A spraying drone's 50-litre HDPE tank has a 92 mm hole in its flat top, where the wall is 3.7 mm thick, and needs a neck through which a person pours from 20 L cans. The neck takes a screw cap with an M100 x 3 thread, whose skirt reaches 15.4 mm below the neck's mouth and whose soft gasket, 80 mm inside and 97 outside, seals on it; a strainer basket, 85 mm across with a rim 89.4 mm wide and 1 mm thick, hangs in it and must not hold the gasket off. It has to stay tight against pesticide for the tank's life, while the cap is turned by hand many times a day. One per aircraft makes 400 a year.

Few adhesives hold on HDPE, so the neck is HDPE too and is welded to the tank. At 400 a year I turn it from thick pipe, which needs no mould with slides that part round the outside thread.

A flange 108 mm across and 2.5 thick lies on the tank and is spin-welded to it. A 91.8 mm spigot centres it in the hole while it spins.

The neck stands 24 mm high, so the cap's skirt stays clear of the flange. The M100 x 3 thread is about 15 mm long, five turns, and ends in a 6 mm relief where the tool runs out.

The bore is 86 mm and lets the basket through. A counterbore of 90 mm, 1.4 deep, sinks the basket's rim below the mouth. Outside it remains a land about 3 mm wide, on which the gasket is pressed; a narrow land seals with little hand force.

CAD program (CadQuery, mm):

```python
"""Filler neck."""

import cadquery as cq

TANK_WALL = 3.7
FILLER_D = 100
FILLER_H = 24
NECK_RIM = 7
SCREEN_SEAT = (90, 1.4)  # the strainer hangs in a counterbore, inside the gasket's land
NECK_FLANGE, NECK_STEP = 2.5, 8  # the necks are welded in
NECK_PITCH, NECK_RELIEF = 3, 6  # M100 x 3
NECK_CORE = FILLER_D - 1.35 * NECK_PITCH


def neck_profile(d, h):
    """Its spigot lies in the tank's wall and its flange is spin-welded to it."""
    bore, spigot, flange, core, relief = d - 2 * NECK_RIM, d - NECK_STEP - 0.2, d + NECK_STEP, NECK_CORE, NECK_FLANGE + NECK_RELIEF
    mouth, deep = SCREEN_SEAT
    return [(core, h), (d, h - (d - core) / 2), (d, relief), (core, relief), (core, NECK_FLANGE), (flange, NECK_FLANGE),
            (flange, 0), (spigot, 0), (spigot, 0.5 - TANK_WALL), (spigot - 1, -TANK_WALL), (bore, -TANK_WALL), (bore, h - deep), (mouth, h - deep), (mouth, h)]


profile = neck_profile(FILLER_D, FILLER_H)

result = (
    cq.Workplane("XZ")
    .polyline([(d / 2, z) for d, z in profile])
    .close()
    .revolve(360, (0, 0, 0), (0, 1, 0))
)
```
